Each of the AUV's three battery packs is full of oil and breathes through a rubber bladder in its end wall. This part holds the bladder in and lets the sea reach its outer side. That's 36 a year.

It sits in a round recess of the plastic pack case, 118 mm across and 5 deep. Measured from the recess's centre, there are sixteen M3 threads on radius 54. The bladder's rim, 100 mm outside and 92 inside, is 2 mm thick and lies in a groove 1.6 mm deep in the recess's floor. The hull's next frame is only 1.5 mm from the end of the pack, and the pack slides past it when it is changed. Pressure is equal on both sides, so the rim's squeeze is the only steady load, roughly 1.2 kN all round.

The plate clamps a rubber rim and stays in sea water for good, so I turn it from acetal, which neither corrodes nor needs a coating.

It fills the recess: 5 mm thick and 117.8 mm across, flush with the end of the pack. The screws are countersunk, so nothing stands into the 1.5 mm beside the frame. Pressed down on the recess's floor, the plate squeezes the rim from 2 to 1.6 mm, or 20%, however hard the screws are turned.

The rim pushes about 6 mm inside the screw circle. That bends the plate with 1,200 × 6 / (2π × 54) = 21 N mm per millimetre, about 5 MPa, and with a screw every 21 mm it stays flat between them.

A 20 mm hole in the middle lets the sea in and out. Its outer edge has a 1 mm chamfer.

The part in CadQuery (millimetres):

```python
"""Bladder plate."""

import cadquery as cq

END_PLATE_D, END_PLATE_T, END_SCREW_R, END_SCREWS = 118, 5, 54, 16
BORE_R = 10
SCREW_CLEARANCE_D = 3.4  # M3
SCREW_SINK_D = 2.24 * 3 + 2 * 0.1  # heads lie 0.1 deep

plate = (
    cq.Workplane("YZ")
    .circle(END_PLATE_D / 2 - 0.1)
    .circle(BORE_R)
    .extrude(END_PLATE_T)
)

# Rim and bore chamfers
plate = plate.faces("<X").edges(cq.selectors.RadiusNthSelector(-1)).chamfer(0.5)
plate = plate.faces(">X").edges(cq.selectors.RadiusNthSelector(-1)).chamfer(0.3)
plate = plate.faces(">X").edges(cq.selectors.RadiusNthSelector(0)).chamfer(1)

# Countersunk screw holes
plate = (
    plate.faces(">X")
    .workplane(origin=(END_PLATE_T, 0, 0))
    .polarArray(END_SCREW_R, 180 / END_SCREWS, 360, END_SCREWS)
    .cskHole(SCREW_CLEARANCE_D, SCREW_SINK_D, 90)
)

result = plate
```
